In a megasonic bath, a frame holds the work above the sound source. The datum is the centre of the frame's underside, 50 mm above the tank floor. The frame slopes 25° down towards +y; z is square to it.

- Work: one SEMI M1 wafer, 200 mm across and 0.725 mm thick, or one SEMI P1 mask, 152 mm square and 6.35 mm thick. Either is centred, its lower face open to the sound.
- Contact is at the wafer's edge or the mask's corners only. Loading is by tweezers, without loose parts.
- Up to 500 W of sound comes vertically from below. It can push the wafer up with about 0.34 N.
- Side plates touch at x = ±113 mm. Their M6 screws enter 15 mm deep at y = ±45 mm, z = 6 mm.
- The liquid is water or mild alkaline cleaner at 80 °C. It must drain off when lifted.
- Annual quantity: 300.

A 53 g wafer weighs only 0.30 N in water, so the sound can lift it. It needs a lip, and the slope can do the locking. A 45° dovetail groove, 202 mm wide at its floor, holds the edge. The wafer is laid between walls that open by 30°, then slides about 60 mm downhill under the lip. The groove is open at the upper end, so the dovetail cutter can enter too.

The frame is milled from PVDF plate, which withstands the liquid and is kind to the wafer. It measures 226 × 220 × 20 mm, and its low end clears the tank floor by 3.5 mm. A 194 mm bore lets the sound through and leaves a 3 mm ledge under the wafer.

The mask lies lower, in a 152.8 mm square nest that the bore reduces to four corner seats. Notches 40 mm wide admit tweezers and drain the frame. PVDF absorbs sound, so twelve 8 mm holes let liquid cool the two thick lower corners.

The part in build123d (millimetres):

```python
"""Carrier."""

from build123d import *

CARRIER_W = 226
CARRIER_L = 220
CARRIER_R = 4
CARRIER_T = 20
CARRIER_BORE = 194
LANE_Z = 12
NOTCH_W = 40
NOTCH_Z = 6
WAFER_POCKET, WAFER_Z, LIP_SLOPE = 202, 14, 45  # a dovetail groove, into which the wafer's weight wedges its edge
BAY_Y, LEAD_IN, FUNNEL_R, FUNNEL_LAND = -30, 30, 4.5, 1  # the wafer is laid between sloping walls, and slides under the lip
MASK_NEST, MASK_Z, NEST_RELIEF, NEST_PITCH = 152.8, 5, 12, 148  # for a SEMI P1 mask of 152
COOLING_D = 8  # PVDF absorbs the sound, so the bath flows through the two thick corners
COOLING_HOLES = [(s * x, y) for s in (-1, 1) for x, y in ((46, 99), (62, 95), (78, 95), (92, 88), (94, 73), (96, 58))]
SIDE_SCREWS = (-45, 45)
SIDE_SCREW_Z = 6
SIDE_M = 6
SIDE_TAP = 20
UP = (Align.CENTER, Align.CENTER, Align.MIN)


def funnel(w, l, y, floor):
    """A recess whose walls open upward, to lead the work in."""
    with BuildSketch(Plane.XY.offset(floor + FUNNEL_LAND), mode=Mode.PRIVATE) as seat, Locations((0, y)):
        RectangleRounded(w, l, FUNNEL_R)
    extrude(seat.sketch, -FUNNEL_LAND, mode=Mode.SUBTRACT)
    extrude(seat.sketch, CARRIER_T, taper=-LEAD_IN, mode=Mode.SUBTRACT)


with BuildPart() as carrier:
    with BuildSketch():
        RectangleRounded(CARRIER_W, CARRIER_L, CARRIER_R)
        Circle(CARRIER_BORE / 2, mode=Mode.SUBTRACT)
    extrude(amount=CARRIER_T)
    for wide, floor, slope in ((CARRIER_BORE, LANE_Z, 0), (WAFER_POCKET, WAFER_Z, LIP_SLOPE)):  # lane and groove, open to the front
        with BuildSketch(Plane.XY.offset(floor)):
            SlotCenterPoint((0, -CARRIER_L / 2), (0, 0), wide)
        extrude(amount=CARRIER_T, taper=slope, mode=Mode.SUBTRACT)
    funnel(WAFER_POCKET, CARRIER_L, BAY_Y - CARRIER_L / 2, WAFER_Z)
    funnel(MASK_NEST, MASK_NEST, 0, MASK_Z)
    with Locations((0, 0, MASK_Z)), GridLocations(NEST_PITCH, NEST_PITCH, 2, 2):
        Cylinder(NEST_RELIEF / 2, CARRIER_T, align=UP, mode=Mode.SUBTRACT)
    with Locations((0, 0, NOTCH_Z)):
        Box(NOTCH_W, CARRIER_L, CARRIER_T, align=UP, mode=Mode.SUBTRACT)
    with Locations(*COOLING_HOLES):
        Hole(COOLING_D / 2)
    with Locations(*[Pos(s * (CARRIER_W - SIDE_TAP) / 2, v, SIDE_SCREW_Z) * Rot(Y=90) for s in (-1, 1) for v in SIDE_SCREWS]):
        Cylinder(SIDE_M / 2, SIDE_TAP, mode=Mode.SUBTRACT)

result = carrier.part
```
